We need the seat that ties a swinging wheel lever to the chassis of a warehouse carrier. Datum is the top of the chassis base plate, 8 mm steel. The lever turns ±3° on a 25 mm pin whose axis lies 60 mm above that face. Its hub, with bush flanges, is 52 mm long and 48 mm in diameter, and must be held endways with a few tenths of play. The lever is a 25 mm plate in the hub's middle; its lower edge runs 18 mm above the datum and dips 3.6 mm more at 55 mm from the axis. The chassis hangs on the pin, so the pin pulls the seat away from the plate, with up to 6.2 kN. On some seats 1 kN acts along the plate, across the pin. The pin must not turn in the seat. Dry indoor use; 900 a year.

The load pulls upward, so the foot and its screws matter as much as the bore. I mill the seat in one piece from 6061 bar: a 110 × 88 foot and two cheeks 17.8 mm thick, with 52.4 between them, which leaves the hub 0.4 of play. The pin's bore is reamed through the solid before the gap is cut, so both cheeks line up. The foot is 12 mm thick, which the lever clears by 2.4 at full swing. Four M8 screws carry 1.55 kN each, 14 mm outside the cheeks. Two of them bend the 88 mm wide foot with 43 N m, about 21 MPa. Should the 1 kN along the plate join the full pull, its 60 mm lever adds 0.36 kN to two of the screws: 1.91 kN each, 53 N m and about 25 MPa. Above the bore 15.5 mm remain; at 3.1 kN a cheek the shear beside the pin is about 6 MPa. An M6 thread from the top of one cheek takes a set screw against the pin. Two dowel holes in the foot fix the axis's direction, and 1 mm fillets ease the cheeks' roots along the gap. The roots at the cheeks' ends, where the foot bends, are drawn sharp; they need the same 1 mm before the seat is made.

The model, in build123d:

```python
"""Pivot seat."""

from build123d import *

def corners(x, y):
    return [(x, y), (-x, y), (-x, -y), (x, -y)]


def pair(x, y):
    return [(x, y), (-x, -y)]


SHEET = 2
CLEAR = {3: 3.4, 4: 4.5, 5: 5.5, 6: 6.6, 8: 9, 10: 11}  # ISO 273 medium
DOWEL_SLIP = 8.1
CHAMFER = 1
HUB_THREAD = 20
LENGTH = 1200
SKIN_LOW = 30
BASE_Z = SKIN_LOW + SHEET
BASE_T = 8
FLOOR = BASE_Z + BASE_T
WHEEL_D = 200
AXLE_Z = WHEEL_D / 2
PIN_D = 25
SEAT, SEAT_FOOT, SEAT_CHEEK, SEAT_GAP, SEAT_ROOT = (110, 88, 88), 12, 56, 52.4, 2
SEAT_SCREWS, SEAT_DOWELS = corners(42, 30), pair(42, 0)


def level(z):
    return Plane.XY.offset(z)


def through(points, diameter, plane=Plane.XY):
    with Locations([plane * Pos(x, y) for x, y in points]):
        Hole(diameter / 2, LENGTH)


def blind(points, diameter, depth, plane):
    with Locations([plane * Pos(x, y) for x, y in points]):
        Cylinder(diameter / 2, depth, align=(Align.CENTER, Align.CENTER, Align.MAX), mode=Mode.SUBTRACT)


def block(length, width, low, high, at=(0, 0), mode=Mode.ADD):
    with Locations((*at, (low + high) / 2)):
        Box(length, width, high - low, mode=mode)


def rims(piece, *circles):
    """The round edges of the given (diameter, z)."""
    return piece.edges().filter_by(GeomType.CIRCLE).filter_by(lambda e: e.is_closed and any(abs(2 * e.radius - d) < 0.01 and abs(e.arc_center.Z - z) < 0.01 for d, z in circles))


SET_SCREW = [(0, (SEAT[1] + SEAT_GAP) / 4)]

length, width, height = SEAT
with BuildPart() as seat:
    block(length, width, 0, SEAT_FOOT)
    block(SEAT_CHEEK, width, SEAT_FOOT, height)
    block(length, SEAT_GAP, SEAT_FOOT, height, mode=Mode.SUBTRACT)
    roots = seat.edges().filter_by_position(Axis.Z, SEAT_FOOT, SEAT_FOOT).filter_by(Axis.X)
    fillet([e for e in roots if abs(e.center().Y) < width / 2 - 1], SEAT_ROOT / 2)
    through([(0, AXLE_Z - FLOOR)], PIN_D, Plane.XZ)
    chamfer(rims(seat, (PIN_D, AXLE_Z - FLOOR)).sort_by(Axis.Y)[-1], CHAMFER)
    blind(SET_SCREW, 6, HUB_THREAD, level(height))
    through(SEAT_SCREWS, CLEAR[8])
    through(SEAT_DOWELS, DOWEL_SLIP)

result = seat.part
```
